- Cross member at the foot of a spraying helicopter's belt drive. It locates the lower ends of two upright shafts.
- Datum: mast axis, x forward, y left. The countershaft is parallel at x = -101, y = 0.
- Mast bearing 15 x 28 x 7, countershaft bearing 10 x 26 x 8, their top faces in one plane. Both shafts arrive from above.
- Two side plates, 2.5 mm thick and 70 mm apart inside. On one level line, 5 mm below the bearings' top plane, they have M3 clearance holes at x = -113, -70, -24 and 20, and seats for 3 mm dowels at x = -96 and 6.
- A belt tensioner stands on top; its M5 screw comes from below at x = -81, y = 26.
- The belt draws the shafts together with 756 N of useful pull at peak, 22.5 mm above the bearings' top plane.
- Outdoors, with spray mist. 200 a year.

The deck must hold two bearings parallel and 101 mm apart, so both seats open upward and are bored in one clamping. I mill it from 10 mm 6061 plate, 145 x 70 mm. The seats are 0.01 mm tight. They are 7 and 8 mm deep, which leaves lips of 3 and 2 mm under the outer rings.

The belt's pull runs between the shafts as compression. A 44 x 48 mm window there saves 56 g and leaves a strip 11 x 10 mm on each side. Even with the whole 756 N in them, the strips see under 5 MPa at the threaded holes.

Four M3 threads in each edge clamp the side plates. Two 3 mm dowel holes in each edge fix the position, because screws in clearance holes would let the shafts drift out of line. The tensioner's screw has a plain 5.3 mm hole.

CAD program (FreeCAD, mm):

```python
"""Lower deck. It carries the lower bearings of mast and countershaft, and the idler's stud."""

import math
import FreeCAD as App
import Part
from FreeCAD import Vector

HALF, PLATE = 35, 2.5  # half the width between the side plates; their thickness
DECK_T = 10
DECK_SCREWS, DECK_DOWELS = (-113, -70, -24, 20), (-96, 6)
DOWEL = (3, 8)  # the dowels' diameter and length; they set the bearings of mast and countershaft in line
COUNTER_X = -101
SNUG = 0.01
STAGE_2 = (5, 22, 80, 98)
BELT_BACK = 1.17
IDLER_X = -78
IDLER_D = 28
IDLER_THROW = 3
Y = Vector(0, 1, 0)
Z = Vector(0, 0, 1)
SIDES = (-1, 1)
THREAD = {2.5: 0.45, 3: 0.5, 4: 0.7, 5: 0.8, 6: 1}


def pitch_radii(stage):
    return [n * stage[0] / (2 * math.pi) for n in stage[1:3]]


def belt_runs(wheels):
    """Clockwise round wheels (x, y, pitch radius; negative where the belt's back runs on it): each straight run's heading and length, and the arc on the wheel that it leads to."""
    spans = [(math.atan2(v - y, u - x) + math.asin((q - r) / math.hypot(u - x, v - y)), math.sqrt((u - x) ** 2 + (v - y) ** 2 - (q - r) ** 2))
             for (x, y, r), (u, v, q) in zip(wheels, wheels[1:] + wheels[:1])]
    return [(heading, run, abs(r) * ((heading - after) * math.copysign(1, r) % math.tau)) for (heading, run), (after, _), (_, _, r) in zip(spans, spans[1:] + spans[:1], wheels[1:] + wheels[:1])]


def belt_wheels(stage):
    """From the countershaft. The main belt's idler stands where it takes up the belt's length."""
    r1, r2 = pitch_radii(stage)
    y = HALF - 5
    for _ in range(20):
        wheels = [(0, 0, r1), (IDLER_X - COUNTER_X, y, -IDLER_D / 2 - BELT_BACK), (-COUNTER_X, 0, r2)]
        y += 0.7 * (sum(run + arc for _, run, arc in belt_runs(wheels)) - stage[0] * stage[3])
    return wheels


IDLER_Y = round(belt_wheels(STAGE_2)[1][1], 2)


def oblong(x0, y0, x1, y1, r):
    """A block as thick as the deck, its upright edges rounded."""
    block = Part.makeBox(x1 - x0, y1 - y0, DECK_T, Vector(x0, y0, 0))
    return block.makeFillet(r, [e for e in block.Edges if e.BoundBox.ZLength > DECK_T / 2])


def bore(body, point, along, d, depth, lead=0):
    """A plain hole from a point, with a lead-in chamfer if asked."""
    body = body.cut(Part.makeCylinder(d / 2, depth, Vector(*point), along))
    if lead:
        body = body.cut(Part.makeCone(d / 2 + lead, d / 2, lead, Vector(*point), along))
    return body


def tapped(body, point, along, d, depth):
    """A blind thread, and the core hole that runs on under it."""
    body = bore(body, point, along, d, depth)
    return bore(body, point, along, d - THREAD[d], depth + 2 * THREAD[d])


def side_threads(body, xs, z, d=3, depth=8):
    for x in xs:
        for s in SIDES:
            body = tapped(body, (x, s * HALF, z), Y * -s, d, depth)
    return body


def side_dowels(body, xs, z):
    for x in xs:
        for s in SIDES:
            body = bore(body, (x, s * HALF, z), Y * -s, DOWEL[0], DOWEL[1] - PLATE + 0.5)
    return body


deck = oblong(COUNTER_X - 18, -HALF, 26, HALF, 1)
deck = deck.cut(oblong(-64, -24, -20, 24, 6))
deck = bore(deck, (0, 0, DECK_T), -Z, 28 - SNUG, 7, 0.4)  # 6902
deck = bore(deck, (0, 0, DECK_T), -Z, 24, DECK_T)
deck = bore(deck, (COUNTER_X, 0, DECK_T), -Z, 26 - SNUG, 8, 0.4)  # 6000
deck = bore(deck, (COUNTER_X, 0, DECK_T), -Z, 22, DECK_T)
deck = bore(deck, (IDLER_X - IDLER_THROW, IDLER_Y, 0), Z, 5.3, DECK_T)
for s in SIDES:
    deck = deck.cut(oblong(-15, s * 22 - 4, 14, s * 22 + 4, 3.5))
deck = side_threads(deck, DECK_SCREWS, DECK_T / 2)
deck = side_dowels(deck, DECK_DOWELS, DECK_T / 2)

result = deck.removeSplitter()
Part.show(result)
```
